A wafer carrier for hot acid baths is lifted wholly by the frame at one of its ends, which also stands on the tank floor and holds four 10 mm round bars running lengthwise. Taking the floor and the carrier's middle as datum, the bars' axes are 28 mm either side at 14 mm height and 51.2 mm either side at 51 mm, with their ends 7 mm from the frame's middle plane; above them, in that plane, sits a lifting eye 35 mm across and 6 mm thick, centred at 184 mm height and lying lengthwise. The lift is 5 N acting 44 mm from the frame, liquid at up to 150 °C stands 140 mm deep and is followed by water at 20 °C, no liquid may be trapped, and 300 frames are needed a year.

Carried level, the frame sees 5 × 44 = 220 N·mm, and this sizes the upright. In fused quartz, chosen for the acid and the chill, I allow 7 MPa. An 8 mm rod gives 220/50 = 4.4 MPa; a 6 mm rod would give 10.4 MPa.

The frame is saw-cut 8 mm rod fused flat: two crossbars, two struts, two feet below the lower bars, and the stem on the middle of the upper crossbar. That T-joint takes the whole lift, so it is built up to a 9 mm ball and blended at R2.5. The four corners are solid 10 mm rounds that meet the bars flush.

At the top the stem is spread in the flame to about 12 mm along the eye's rim and thinned toward the eye's 6 mm. Its end is hollowed to the rim, which gives the weld a long seat where the bending enters. The soles are ground together and chamfered 0.4 mm.

The model, in CadQuery:

```python
"""Handle frame. An end frame with the stem fused onto its upper crossbar."""

import cadquery as cq

RAIL_D = 10
ROD_D = 8
LOWER_Y, LOWER_Z = 28, 14
UPPER_Y, UPPER_Z = 51.2, 51  # the upper bars are slotted for the wafers: the slots take 3.5 of a wafer's edge, and their floors clear it by 0.5
CROSSBAR_Y, CROSSBAR_Z = 49, 53
SOLE_CHAMFER = 0.4
BLEND_R = 2.5
CORNER_IN = 7  # from a frame's middle plane to the rail's end
CORNER_OUT = 5
CORNER_END_R = 4
STEM_JOINT_D = 9
RING_D = 35
RING_BORE = 18
RING_THICK = 6
RING_EDGE_R = 0.8
RING_Z = 184
NECK = [(-4, ROD_D, ROD_D), (-1, 8.5, 7), (2, 14, 5.5)]  # the stem spreads onto the rim: height from there, width, thickness
SOLE = cq.Vector(0, LOWER_Y, 0)
LOWER_CORNER = cq.Vector(0, LOWER_Y, LOWER_Z)
UPPER_CORNER = cq.Vector(0, UPPER_Y, UPPER_Z)
CROSSBAR_END = cq.Vector(0, CROSSBAR_Y, CROSSBAR_Z)
STEM_ROOT = cq.Vector(0, 0, CROSSBAR_Z)
STEM_TOP = cq.Vector(0, 0, RING_Z - RING_D / 2)


def rod(start, end, ball_d=0):
    """A rod in a frame's middle plane; the flame may have melted its start to a ball."""
    plane = cq.Plane(start, (1, 0, 0), end - start)
    length = cq.Workplane(plane).circle(ROD_D / 2).extrude((end - start).Length)
    if ball_d:
        length = length.union(cq.Workplane(plane).sphere(ball_d / 2))
    return length


def corner():
    """The joint in which a rail ends, rounded on the outside."""
    return (
        cq.Workplane("XY")
        .moveTo(-CORNER_IN, 0)
        .lineTo(CORNER_OUT, 0)
        .lineTo(CORNER_OUT, RAIL_D / 2 - CORNER_END_R)
        .tangentArcPoint((-CORNER_END_R, CORNER_END_R))
        .lineTo(-CORNER_IN, RAIL_D / 2)
        .close()
        .revolve(360, (0, 0, 0), (1, 0, 0))
    )


def make_end_frame():
    """Two crossbars, two struts and two feet of plain rod, fused through at four corners."""
    foot = rod(SOLE, LOWER_CORNER)
    strut = rod(LOWER_CORNER, UPPER_CORNER)
    lower_crossbar = rod(cq.Vector(0, 0, LOWER_Z), LOWER_CORNER)
    upper_crossbar = rod(CROSSBAR_END, STEM_ROOT, ball_d=ROD_D)
    return (
        foot.add(strut)
        .add(lower_crossbar)
        .add(upper_crossbar)
        .add(corner().translate(LOWER_CORNER))
        .add(corner().translate(UPPER_CORNER))
        .combine()
        # the curves in which the rods and corners meet; all other edges are straight or round
        .edges("not (%LINE or %CIRCLE)")
        .fillet(BLEND_R)
        .edges("<Z")
        .chamfer(SOLE_CHAMFER)
        .mirror("XZ", union=True)
    )


def make_ring():
    # in line with the rails, so that it turns on its hook as the boat tilts
    return (
        cq.Workplane("XZ", origin=(0, 0, RING_Z))
        .circle(RING_D / 2)
        .circle(RING_BORE / 2)
        .extrude(RING_THICK / 2, both=True)
        .edges("%CIRCLE")
        .fillet(RING_EDGE_R)
    )


neck = cq.Solid.makeLoft(
    [
        cq.Wire.makeEllipse(
            width / 2,
            thickness / 2,
            STEM_TOP + cq.Vector(0, 0, height),
            cq.Vector(0, 0, 1),
            cq.Vector(1, 0, 0),
        )
        for height, width, thickness in NECK
    ]
)

frame = (
    make_end_frame()
    .union(rod(STEM_ROOT, STEM_TOP + cq.Vector(0, 0, NECK[0][0]), ball_d=STEM_JOINT_D))
    # where the stem and its ball meet the crossbar, on either side
    .edges()
    .filter(lambda e: 2 < abs(e.Center().y) < ROD_D / 2)
    .fillet(BLEND_R)
    .union(cq.Workplane(obj=neck))
    .cut(make_ring())
)

result = frame
```
